- Gives a triple busbar bushing a stiff, gas-tight seat inside a tank's side wall, which is 2.5 mm stainless steel 304.
- Datum: the middle phase's axis and the wall's inner face, inward positive.
- Phases at -150, 0 and 150 mm along the wall. The bushing's 69 mm barrels reach to 4 mm from the wall.
- The sealing face lies at 10 mm. Rubber rings, 73 mm inside and 83 mm outside, are squeezed there with about 1.8 kN each (estimate).
- The bushing's flange is 436 × 96 mm. Its four M8 bolts stand at ±110 along and ±36 mm across, and end 3 mm from the wall.
- At each phase the wall has a 59 mm hole with two notches for a plug's lugs, 17 mm wide and 69 mm over their ends.
- On an unused bushing, a plug's 3 mm thick lugs, 68 mm over their tips, turn directly behind the wall.
- Each phase carries 630 A, 50 Hz.
- Room: the roof is 67.5 mm above the row.
- 1,800 a year.

A 2.5 mm wall would give an M8 bolt two turns of thread, and the gaskets would bend it. A 10 mm plate welded to its inner face cures both. The bolts get 7 mm of thread, and the wall, solid there, closes the tapped holes from outside. Gas that creeps down the threads could still pass between plate and wall to a bore, and out through the wall's hole. So the plate must be welded gas-tight round each bore: by laser, from outside through the wall, on an 80 mm circle, which passes inside the tapped holes. A bead in the bore itself would foul the plug's lugs, which have only 1 mm a side there.

The plate is stainless steel 304, like the wall it is welded to. Each bore surrounds one phase, and 304 is practically non-magnetic, so 630 A heats it little. Laser cutting gives the outline and bores; the four holes are then drilled and tapped.

The 70 mm bores clear the bushing's barrels by 0.5 mm a side and let the plug's 68 mm lugs turn inside them. They stay 1.5 mm a side within the gasket's 73 mm inner edge, so the whole ring lies on metal. The plate measures 440 × 100 mm, 2 mm more than the flange all round.

CAD program (build123d, mm):

```python
"""Bushing seat."""

from functools import cache
from build123d import *

def grid(us, vs):
    return [(u, v) for u in us for v in vs]


def both(size, about=0):
    return (about - size, about + size)


POLE_PITCH = 150
BUS_SOCKETS = grid((-POLE_PITCH, 0, POLE_PITCH), [0])
BUS_SCREWS = grid(both(110), both(36))
BUS_FLANGE = (436, 96)
SEAT_BORE = 70
SEAT_T = 10


def discs(d, spots=((0, 0),)):
    with BuildSketch() as sketch:
        with Locations(*spots):
            Circle(d / 2)
    return sketch.sketch


def boxes(w, h, spots=((0, 0),), r=0):
    with BuildSketch() as sketch:
        with Locations(*spots):
            RectangleRounded(w, h, r) if r else Rectangle(w, h)
    return sketch.sketch


def pad(sketch, start, end, axis="z", mode=Mode.ADD):
    """Extrudes along an axis; the sketch's u and v are the two other axes, in alphabetical order."""
    low, high = sorted((start, end))
    plane = {"x": Plane.YZ.offset(low), "y": Plane.XZ.offset(-high), "z": Plane.XY.offset(low)}[axis]
    extrude((plane * sketch).faces(), high - low, dir=plane.z_dir, mode=mode)


def flat(sketch, t):
    with BuildPart() as piece:
        pad(sketch, 0, t)
    return piece.part


@cache
def make_bushing_seat():
    """Welded inside the side wall, which closes its tapped holes."""
    return flat(boxes(BUS_FLANGE[0] + 4, BUS_FLANGE[1] + 4, r=32) - discs(SEAT_BORE, BUS_SOCKETS) - discs(8, BUS_SCREWS), SEAT_T)


result = make_bushing_seat()
```
